Two vertical slides hang on the front of this upright, which itself rides on a saddle. Heights are from its foot, in mm; sideways positions are from its centreline. The saddle, 54 wide and 38 high, meets the front face at the foot, with M4 threads at ±20, heights 8 and 30, and 4 mm dowel holes at ±20, height 19. The rails are 12 wide and 144 long, with six M3 screws at 25 pitch, centred at +22/177.8 and −22/202.4. Their carriages, 34.7 long, must be stopped after 110 of travel. Motor feet take M4 screws at ±9 and ±35, height 71.7; sensors take M3 at +41.5/232.8 and −41.5/257.4. An M6 transport screw, loaded sideways with 600 N, enters from behind at 0/159.7. A cover 95.25 wide inside is screwed to both edges with M3 at 105.7 and 225.7. Each slide loads it with 25 N, 156 in front. The roof is at 298. 1,000 a year.

Everything mounts on one flat face or on the two edges, so the column is a length of 95.25 x 9.525 mm flat bar in 6061-T6, sawn to 291.7 mm and drilled. The bar's width fits the cover without milling.

Stiffness sets the thickness. With a slide at the bottom, where it works, 25 N at 156 mm gives 3.9 N m. That bends the 109 mm between saddle and carriage enough to move the load by about 0.14 mm.

Alignment comes from pins, not from screw clearance. Each rail is pushed against two 4 mm pins before its screws are tightened, and two more pins locate the saddle. Further pins on each rail's line, 74.4 mm either side of its middle, stop the carriage after 110 mm. All these holes are reamed for a press fit in the set-up that drills the face, so both rails stand parallel.

The M6 thread runs right through, so the 600 N spreads over as much of it as the screw reaches. The cover's M3 holes enter the edges at mid-thickness, 7 mm deep.

CAD program (FreeCAD, mm):

```python
"""Column.

x runs sideways from the centreline. y is the height above the bench that the instrument stands on, so the column's foot is at y = 34.35.
The front face lies on z = 0 and looks along +z.
"""

import FreeCAD as App
import Part
from FreeCAD import Vector

CLEAR = {3: 3.4, 4: 4.5}
PRESS = {2: 1.98, 3: 2.98, 4: 3.97, 8: 7.97}
PLATE_T = 9.525


def grid(xs, ys):
    return [(x, y) for x in xs for y in ys]


def pattern(dx, dy, x=0, y=0):
    return grid((x - dx / 2, x + dx / 2), (y - dy / 2, y + dy / 2))


FOOT_H = 12
BASE_T = 6.35
FLOOR = FOOT_H + BASE_T
LOCK_Z = 194
LIFT_TRAVEL = 110
COLUMN_W = 95.25
COLUMN_TOP = 326
LIFT_X = 22
SHIELD_SCREW_Z = (140, 260)
LIFT_RAIL = dict(length=144, w=12, h=8, pitch=25, holes=6, top=13, wide=27, long=34.7, bolts=pattern(15, 20), deep=3.5)  # miniature rail 12
CROSS_RAIL = dict(length=178, w=15, h=10, pitch=40, holes=5, top=16, wide=32, long=58.8, bolts=pattern(25, 25), deep=4)  # miniature rail 15, long carriage
SADDLE_SCREWS = grid((-20, 20), (8, 30))
SADDLE_PINS = grid((-20, 20), (19,))
SADDLE_Z = FLOOR + CROSS_RAIL["top"]
BRACKET_SCREWS = grid((-13, 13), (-19,))
LIFT_MOTOR_Z = 125
SLIDER_TOP = 17.5
COMB_LOW, MAGNET_LOW = 174.6, 199.2  # undersides of the arms that the two slides carry, at the bottom of their travel
COMB_Z, MAGNET_Z = COMB_LOW + LIFT_TRAVEL, MAGNET_LOW + LIFT_TRAVEL
LIFTS = [(LIFT_X, COMB_LOW, COMB_Z), (-LIFT_X, MAGNET_LOW, MAGNET_Z)]
SENSOR_EYE = 6
RAIL_HOLES = lambda rail: [rail["pitch"] * (k - (rail["holes"] - 1) / 2) for k in range(rail["holes"])]
RAIL_STOPS = lambda rail, travel: [s * ((travel + rail["long"]) / 2 + 2) for s in (-1, 1)]
LIFT_MID = lambda low: low - SLIDER_TOP + LIFT_TRAVEL / 2
LIFT_STOPS = [(x, LIFT_MID(low) + d) for x, low, _ in LIFTS for d in RAIL_STOPS(LIFT_RAIL, LIFT_TRAVEL)]
LIFT_RAIL_SCREWS = [(x, LIFT_MID(low) + d) for x, low, _ in LIFTS for d in RAIL_HOLES(LIFT_RAIL)]
LIFT_RAIL_PINS = [(x - x / LIFT_X * (LIFT_RAIL["w"] / 2 + 2), LIFT_MID(low) + d) for x, low, _ in LIFTS for d in (-50, 50)]
LIFT_BRACKET_SCREWS = [(x + dx, LIFT_MOTOR_Z + dz) for x, _, _ in LIFTS for dx, dz in BRACKET_SCREWS]
LIFT_SENSORS = [(x + x / LIFT_X * (LIFT_RAIL["wide"] / 2 + SENSOR_EYE), z - SLIDER_TOP) for x, _, z in LIFTS]


def drill(places, d):
    return [Part.makeCylinder(d / 2, PLATE_T + 2, Vector(x, y, -PLATE_T - 1)) for x, y in places]


column = Part.makeBox(COLUMN_W, COLUMN_TOP - SADDLE_Z, PLATE_T, Vector(-COLUMN_W / 2, SADDLE_Z, -PLATE_T))
holes = drill(LIFT_RAIL_SCREWS + LIFT_SENSORS, 3)
holes += drill(LIFT_BRACKET_SCREWS, 4)
holes += drill(LIFT_STOPS + LIFT_RAIL_PINS + [(x, SADDLE_Z + z) for x, z in SADDLE_PINS], PRESS[4])
holes += drill([(x, SADDLE_Z + z) for x, z in SADDLE_SCREWS], CLEAR[4])
holes += drill([(0, LOCK_Z)], 6)
holes += [Part.makeCylinder(3 / 2, 7, Vector(s * COLUMN_W / 2, z, -PLATE_T / 2), Vector(-s, 0, 0)) for s in (-1, 1) for z in SHIELD_SCREW_Z]

result = column.cut(holes)
Part.show(result)
```
